We need the wall between the battery bay and the power electronics behind it. It also ties the base plate to the two top rails, which springs push up with as much as 0.8 kN each.

Measure x from the vehicle's centre, y to the left, z from the floor, in mm. Battery trays reach x −179 and the electronics start at −200. The base plate's top is at z 62; the rails' undersides are at z 291, over y ±221 to ±271. The right side wall's inner face is at y −271. On the left, a removable door closes the bay: its inner face is at y 271, its edge at x −220, and its two 4.5 mm holes at x −207, z 91.5 and 261.5.

A cable shelf 340 wide, y −140 to 200, crosses at z 276 with 8 mm cables on it. Two 8 mm battery cables cross at y 224 and 238, z 261. Dry, indoors; 40 a year.

It is welded to steel on three sides, so it is S235, 4 mm thick, laser-cut and folded once. The web lies at x −181 to −185, 2 mm from the trays.

The fold makes a 39 mm flange behind the door's edge. Two M4 threads in it take the door's screws, with one diameter of thread in the 4 mm sheet, so no nuts or welded blocks are needed. The flange points away from the batteries and leaves the bay's full width open for them.

A notch 344 mm wide and 15 mm deep in the top edge takes the shelf and the cables on it. It ends at y −142 and 202, so the top edge under both rails stays whole for the welds. The battery cables share one 40 mm hole at y 228, z 261.5, large enough for a grommet. About 10 mm of metal remains between the hole and the notch, and 9.5 mm between the hole and the left rail above it.

CAD program (FreeCAD, mm):

```python
"""Rear battery bulkhead. The origin here is the vehicle's x -181, y 0, z 176.5."""

import FreeCAD as App
import Part
from FreeCAD import Vector
from math import sqrt

BASE_Z, BASE_T = 52, 10
LEDGE_Z = BASE_Z + BASE_T
BODY_HALF = 275
BODY_TOP = 303
WALL, WALL_R = 4, 5
INSIDE = BODY_HALF - WALL
FIT_UP = 0.1  # gap at welded seams
RAIL_T = 12
RAIL_Z = BODY_TOP - RAIL_T
BATTERY_BAY = 181
BULKHEAD_MID = (LEDGE_Z + RAIL_Z) / 2
WAY_D = 40
WAY_RISE = 85
PACK_WAY_Y = 228
CABLE_SHELF_Y = (-140, 200)
CABLE_SHELF_Z = 276
DOOR_HALF = 220
DOOR_SCREW_X = 207


def make_battery_bulkhead():
    """Its flange takes the door's screws, and its notch the cable shelf."""
    half = BULKHEAD_MID - LEDGE_Z
    flange_x = DOOR_HALF - BATTERY_BAY
    foot_y = FIT_UP - INSIDE
    outer_r = WALL_R + WALL
    bend_x, bend_y = outer_r, INSIDE - outer_r

    def bend_point(r):
        return Vector(bend_x - r / sqrt(2), bend_y + r / sqrt(2), -half)

    a = Vector(flange_x, INSIDE, -half)
    b = Vector(bend_x, INSIDE, -half)
    c = Vector(0, bend_y, -half)
    d = Vector(0, foot_y, -half)
    e = Vector(WALL, foot_y, -half)
    f = Vector(WALL, bend_y, -half)
    g = Vector(bend_x, INSIDE - WALL, -half)
    h = Vector(flange_x, INSIDE - WALL, -half)
    profile = Part.Wire([
        Part.LineSegment(a, b).toShape(),
        Part.Arc(b, bend_point(outer_r), c).toShape(),
        Part.LineSegment(c, d).toShape(),
        Part.LineSegment(d, e).toShape(),
        Part.LineSegment(e, f).toShape(),
        Part.Arc(f, bend_point(WALL_R), g).toShape(),
        Part.LineSegment(g, h).toShape(),
        Part.LineSegment(h, a).toShape(),
    ])
    bulkhead = Part.Face(profile).extrude(Vector(0, 0, 2 * half))

    y0, y1 = CABLE_SHELF_Y[0] - 2, CABLE_SHELF_Y[1] + 2
    notch = Part.makeBox(WALL, y1 - y0, RAIL_Z - CABLE_SHELF_Z, Vector(0, y0, CABLE_SHELF_Z - BULKHEAD_MID))
    bulkhead = bulkhead.cut(notch)
    for z in (-WAY_RISE, WAY_RISE):
        start = Vector(DOOR_SCREW_X - BATTERY_BAY, INSIDE, z)
        bulkhead = bulkhead.cut(Part.makeCylinder(4 / 2, WALL, start, Vector(0, -1, 0)))
    return bulkhead


def make_rear_battery_bulkhead():
    bulkhead = make_battery_bulkhead().mirror(Vector(0, 0, 0), Vector(1, 0, 0))
    way = Part.makeCylinder(WAY_D / 2, WALL, Vector(-WALL, PACK_WAY_Y, WAY_RISE), Vector(1, 0, 0))
    return bulkhead.cut(way)


result = make_rear_battery_bulkhead()
Part.show(result)
```
